An air valve block and a conduit holder have to stand upright on top of a robot's elbow, facing forward. Datum: elbow axis, x left, y rearward, z up.

There is a machined pad at z = 188 with two M6 threads at x = ±12, y = −200. The backs of both units lie in the plane y = −172. The valve block, 60 × 62 mm and 320 g, is centred at x = 46, z = 240, and its M4 screws come from the front at (24, 264) and (68, 216). The holder, 40 × 42 mm, is centred at x = −8, z = 250, with M4 screws at (−8, 265) and (−8, 235). The screws have to hold from the front alone, with no nuts to be held behind. A terminal box stands there: its lug, which lies below z = 184, begins at y = −159, and its body, which reaches z = 224, at y = −144.

A snagged hose may pull with 100 N at its gland on the valve block's front, which ends 48 mm from the block's back, at z = 232. Oil mist and spray. 1,500 a year.

One sheet with one fold gives both faces: a foot on the pad and an upright behind the units. It is 4 mm mild steel, so the M4 screws find their thread in the sheet itself and no nuts are needed behind. The upright's rear face is at y = −168, 9 mm clear of the terminal box's lug and 24 mm of its body.

The sheet is 106 mm wide, from x = −28 to 78, and reaches z = 274, so it backs the whole of both units. A notch of 42 × 16 mm is cut into the upright's edge on the holder's side. It leaves 64 mm of width. The hose's gland ends 50 mm in front of the sheet's middle and 22 mm above the notch's lower edge, so a 100 N pull forward and down has a lever of up to 55 mm and bends that width to about 32 MPa. Mild steel yields at 235 MPa.

The blank is laser-cut and folded to an inside radius of 4 mm. Holes are drilled and tapped in a jig, and the bracket is painted.

The model, in FreeCAD:

```python
"""Valve bracket."""

import math
import FreeCAD as App
import Part
from FreeCAD import Vector

CLEAR = {3: 3.4, 4: 4.5, 5: 5.5, 6: 6.6, 8: 9, 10: 11, 12: 13.5}
BRACKET_PAD, BRACKET_SCREWS = 188, [(-12, -200), (12, -200)]
BRACKET_T, BRACKET_Y, BRACKET_FRONT = 4, -172, -222
BRACKET_UPRIGHT = [(-28, BRACKET_PAD + 2 * BRACKET_T), (78, BRACKET_PAD + 2 * BRACKET_T), (78, 274, 5), (-28, 274, 5), (-28, 226, 3), (14, 226, 4), (14, 210, 4), (-28, 210, 3)]
VALVE_BLOCK_AT = (46, 240)
VALVE_BLOCK_SCREWS = [(-22, 24), (22, -24)]
HOLDER_AT = (-8, 250)
HOLDER_SCREWS = [(0, 15), (0, -15)]
BRACKET_THREADS = [(at[0] + u, at[1] + v)
                   for at, screws in ((VALVE_BLOCK_AT, VALVE_BLOCK_SCREWS), (HOLDER_AT, HOLDER_SCREWS))
                   for u, v in screws]


def corner_runs(points):
    """Each square corner of a closed outline as one point, or three for a radius."""
    runs = []
    for before, here, after in zip([points[-1], *points[:-1]], points, [*points[1:], points[0]]):
        corner, radius = here
        if radius:
            back, on = (before[0] - corner).normalize(), (after[0] - corner).normalize()
            middle = corner + (back + on) * (radius * (1 - math.sqrt(0.5)))
            runs.append([corner + back * radius, middle, corner + on * radius])
        else:
            runs.append([corner])
    return runs


def outline(points, place):
    """Face within the points (u, v) or (u, v, radius); place turns u, v into a 3D point."""
    runs = corner_runs([(place(*p[:2]), p[2] if len(p) > 2 else 0) for p in points])
    edges = []
    for run, following in zip(runs, [*runs[1:], runs[0]]):
        if len(run) == 3:
            edges.append(Part.Arc(*run).toShape())
        edges.append(Part.LineSegment(run[-1], following[0]).toShape())
    return Part.Face(Part.Wire(edges))


x0, x1, bend = BRACKET_UPRIGHT[0][0], BRACKET_UPRIGHT[1][0], BRACKET_PAD + 2 * BRACKET_T
pad = outline([(BRACKET_FRONT, BRACKET_PAD), (BRACKET_Y + BRACKET_T, BRACKET_PAD, 2 * BRACKET_T), (BRACKET_Y + BRACKET_T, bend + 1), (BRACKET_Y, bend + 1),
               (BRACKET_Y, BRACKET_PAD + BRACKET_T, BRACKET_T), (BRACKET_FRONT, BRACKET_PAD + BRACKET_T)],
              lambda y, z: Vector(x0, y, z)).extrude(Vector(x1 - x0, 0, 0))
upright = outline(BRACKET_UPRIGHT, lambda x, z: Vector(x, BRACKET_Y, z)).extrude(Vector(0, BRACKET_T, 0))
bracket = pad.fuse(upright).removeSplitter()

holes = [Part.makeCylinder(CLEAR[6] / 2, BRACKET_T + 2, Vector(x, y, BRACKET_PAD - 1)) for x, y in BRACKET_SCREWS]
# M4 threads, at their full diameter
holes += [Part.makeCylinder(4 / 2, BRACKET_T + 2, Vector(x, BRACKET_Y - 1, z), Vector(0, 1, 0)) for x, z in BRACKET_THREADS]

result = bracket.cut(holes)
Part.show(result)
```
